A drone's spray tank hangs from its four legs. This part joins one leg to the tank's side ledge; 12,000 a year.

Datum: where the leg's axis crosses the level of the ledge's upper face.

- The leg is an aluminium tube, 20 mm in diameter with a 1 mm wall. It leans 20 degrees, its top toward the tank.
- A 3.4 mm hole passes through the leg, parallel to the craft's length, 20 mm up the leg from the datum.
- A vertical M6 bolt stands 50 mm inboard. Its sleeve, 9 mm in diameter, rises 4.4 mm above the ledge and takes the bolt's preload. An 18 mm washer closes on the sleeve.
- The tank's wall rises 65 mm inboard.
- Worst load: 120 N downward at the bolt, in a 3 g landing. Vibration throughout flight.
- No play on the leg. Crop chemicals and hosing.

The load hangs 50 mm beside a leaning tube, so the part is a collar along the leg with a level lug growing out of it. It is injection moulded in glass-filled nylon, which stands the spray and gives the angle without any bending or welding.

The lug is 24 mm wide and 4.4 mm thick, flush with the top of the sleeve, so the washer clamps metal and not plastic. Bare, it would see 120 N x 37 mm = 4.4 N m at the collar, about 57 MPa. Two gussets on top carry that into the collar instead.

The collar reaches 36 mm up the leg and is slit on the outer side. An M3 screw through its two ears closes the slit and takes out the play. Grip alone could creep in damp nylon, so an M3 bolt through collar and leg carries the weight: 120 N on two 1 mm walls is 20 MPa. Bore and bolt holes are drilled after moulding, to line up.

CAD program (CadQuery, mm):

```python
"""Leg clamp. A slit collar with a level lug that carries the tank."""

import math
import cadquery as cq

CORE_DRAFT = 0.6  # degrees, bores and slits in mouldings
CLEAR = {3: 3.4, 4: 4.5, 5: 5.5, 6: 6.6}  # clearance holes
TUBE_D = 20
SPLAY = 20
FITTING_D = 27
EAR_HALF, EAR_Y, EAR_END, SLIT = 4.8, 18, 23, 2
CLAMP_L, CLAMP_REACH, CLAMP_LUG_T = 36, 50, 4.4
CLAMP_SCREW_Z = 20
LEG_BOLT_HALF = 14
SLEEVE_HOLE = 9.2


def tan(angle):
    return math.tan(math.radians(angle))


def pad(x0, x1, y0, y1, z, radius=0):
    """A level rectangle with rounded corners."""
    wire = cq.Wire.makePolygon([(x0, y0, z), (x1, y0, z), (x1, y1, z), (x0, y1, z)], close=True)
    return wire.fillet2D(radius, wire.Vertices()) if radius else wire


def loft(*sections):
    return cq.Workplane(obj=cq.Solid.makeLoft(list(sections), True))


def rib(x0, x1, y0, y1, z0, z1, radius=0, draft=CORE_DRAFT):
    """A block that narrows from z0 to z1."""
    lean = abs(z1 - z0) * tan(draft)
    return loft(
        pad(x0, x1, y0, y1, z0, radius),
        pad(x0 + lean, x1 - lean, y0 + lean, y1 - lean, z1, radius),
    )


def level(body):
    """Turns a body to the horizontal, in a leg's own frame."""
    return body.rotate((0, 0, 0), (1, 0, 0), -SPLAY)


def slit_collar(z0, z1):
    """A collar for a gear tube with two ears toward +y, narrowing from z0 to z1."""
    grow = (z1 - z0) * tan(CORE_DRAFT)
    r = (FITTING_D - 1) / 2
    collar = cq.Workplane(obj=cq.Solid.makeCone(r + grow, r, z1 - z0, cq.Vector(0, 0, z0)))
    return collar.union(rib(-EAR_HALF - grow, EAR_HALF + grow, 6, EAR_END + grow, z0, z1, radius=1.5))


def leg_collar():
    """The outside of a collar that is cross-bolted to a leg."""
    flat = LEG_BOLT_HALF + (10 + CLAMP_SCREW_Z) * tan(CORE_DRAFT)
    return slit_collar(-10, CLAMP_L).union(rib(-flat, flat, -4, 4, -10, CLAMP_SCREW_Z + 6))


gusset = loft(
    pad(5.6, 8.8, -20, -6, 2),
    pad(5.8, 8.6, -38, -6, 16),
    pad(6.1, 8.3, -10, -6, CLAMP_L - 2),
)

lug = loft(
    pad(-12, 12, -CLAMP_REACH - 12, 0, 0, 8),
    pad(-11.7, 11.7, -CLAMP_REACH - 11.7, 0, CLAMP_LUG_T, 8),
).cut(cq.Workplane("XY").center(0, -CLAMP_REACH).circle(SLEEVE_HOLE / 2).extrude(CLAMP_LUG_T))

above = cq.Workplane("XY").box(200, 200, 100, centered=(True, True, False))

tube = cq.Workplane("XY", origin=(0, 0, -10)).circle(TUBE_D / 2).extrude(CLAMP_L + 10)
lead_in = cq.Solid.makeCone(
    TUBE_D / 2 + 0.6, TUBE_D / 2 - 0.6, 1.2, cq.Vector(0, 0, CLAMP_L), cq.Vector(0, 0, -1)
)
slit = rib(-SLIT / 2 - 0.5, SLIT / 2 + 0.5, 5, EAR_END + 3, CLAMP_L, -10)
ear_screw = cq.Workplane("YZ").center(EAR_Y, CLAMP_SCREW_Z).circle(CLEAR[3] / 2).extrude(10, both=True)
leg_bolt = cq.Workplane("YZ").center(0, CLAMP_SCREW_Z).circle(CLEAR[3] / 2).extrude(TUBE_D, both=True)

clamp = (
    leg_collar()
    .union(gusset)
    .union(gusset.mirror("YZ"))
    .intersect(level(above))
    .union(level(lug))
    .cut(tube)
    .cut(lead_in)
    .cut(slit)
    .cut(ear_screw)
    .cut(leg_bolt)
)

result = clamp
```
